- One sheet of the ring that closes the magnetic circuit behind twelve stator teeth. 200 sheets make a stack of 100 mm.
- Datum: motor axis. Teeth every 30°, 14 mm wide, with flat tips 73.025 mm from the axis and their corners rounded by 0.4; the ring must grip them.
- Coil insulators, 30.2 mm wide, lie across each tooth and reach out to 71.2 mm.
- Outside: aluminium housing bored 159.98 to 160.02. It outgrows steel by 0.0018 mm per kelvin on the diameter, and the stack must still be tight at 100 °C.
- A 4 mm dowel in the housing reaches in to radius 78, in line with one tooth, and sets the stack's angle.
- Each tooth carries about 1.5 T, at up to 200 Hz.
- Blanking press: 45 t.
- Yearly need: 600,000.

At 200 Hz solid iron would overheat, so this is 0.5 mm M400-50A sheet, blanked in a compound die and bonded by its baked varnish. The cut edge is about 1,000 mm: 1,000 x 0.5 x 350 MPa = 175 kN, or 18 t, well inside the press.

The outside is 160.22 mm. By 100 °C the housing has grown away by 0.15, and 0.07 of interference is left. That is with both at their middle size: at ±0.06 on the outside, the smallest sheet in the widest bore has only 0.14 when cold, and would come loose. The die must hold the outside to ±0.04, which leaves at least 0.01.

Twelve notches, 14.2 wide with floors at 73, take the tooth tips with 0.025 of interference at each. Beside them, flats at 71.5 leave the insulators 0.3 mm. A tooth's flux divides left and right, but not always evenly: with three phases, up to 0.58 of it goes one way. At the notch corners 6.8 mm remains, which then carries 1.5 x 14 x 0.58 / 6.8 = 1.8 T: near saturation. Midway between two teeth the ring is 7.0 mm thick over a length of 7 mm, and carries 1.7 T. This steel needs about 10,000 A/m for that, or 70 A over the 7 mm: little beside the 4,500 A or so of each rotor magnet. Behind the keyway 4.5 mm remains; there at most 0.29 of a tooth's flux crosses, which makes 1.4 T.

The keyway is 4.1 wide and reaches in to 77.5, which clears the dowel. Corners are rounded by 0.4 for the punch.

The part in CadQuery (millimetres):

```python
"""Yoke lamination. The ring that closes the stator, with a notch for the end of each tooth, and behind one tooth, at 30 degrees from +x, a keyway that clocks it in the housing."""

import math
import cadquery as cq

PUNCH_PLAY = 0.2
SHRINK = 0.22  # stator in the housing: 0.07 is left with both at 100 C; cold, the thinnest wall bears 105 MPa
PIN_PLAY = 0.1  # of a clocking pin in its keyway or slot
STATOR_D = 160
DOWEL_D = 4
DOWEL_L = 10
GUIDE_KEYWAY_R = 77.5
TEETH = 12
SHEET = 0.5
TOOTH_W = 14
YOKE_R, YOKE_FLAT, NOTCH_R, PUNCH_R = 71.5, 30.8, 73, 0.4
FIRST_TOOTH = 60  # degrees by which the sheet is turned in the motor, which brings the keyway to the top


def spun(x, y, angle):
    a = math.radians(angle)
    return x * math.cos(a) - y * math.sin(a), x * math.sin(a) + y * math.cos(a)


def round_about(corners, count):
    return [spun(x, y, 360 * k / count) for k in range(count) for x, y in corners]


def yoke_window():
    half = (TOOTH_W + PUNCH_PLAY) / 2
    side = [(NOTCH_R, half), (YOKE_R, half), (YOKE_R, YOKE_FLAT / 2)]
    return (
        cq.Workplane("XY")
        .polyline(round_about([(x, -y) for x, y in side[::-1]] + side, TEETH))
        .close()
        .extrude(SHEET)
        .edges("|Z")
        .fillet(PUNCH_R)
    )


sheet = (
    cq.Workplane("XY")
    .circle((STATOR_D + SHRINK) / 2)
    .extrude(SHEET)
    .moveTo(GUIDE_KEYWAY_R + DOWEL_L / 2, 0)
    .rect(DOWEL_L, DOWEL_D + PIN_PLAY)
    .cutBlind(SHEET)
    .edges("|Z")
    .fillet(PUNCH_R)
    .rotate((0, 0, 0), (0, 0, 1), 90 - FIRST_TOOTH)
    .cut(yoke_window())
)

result = sheet
```
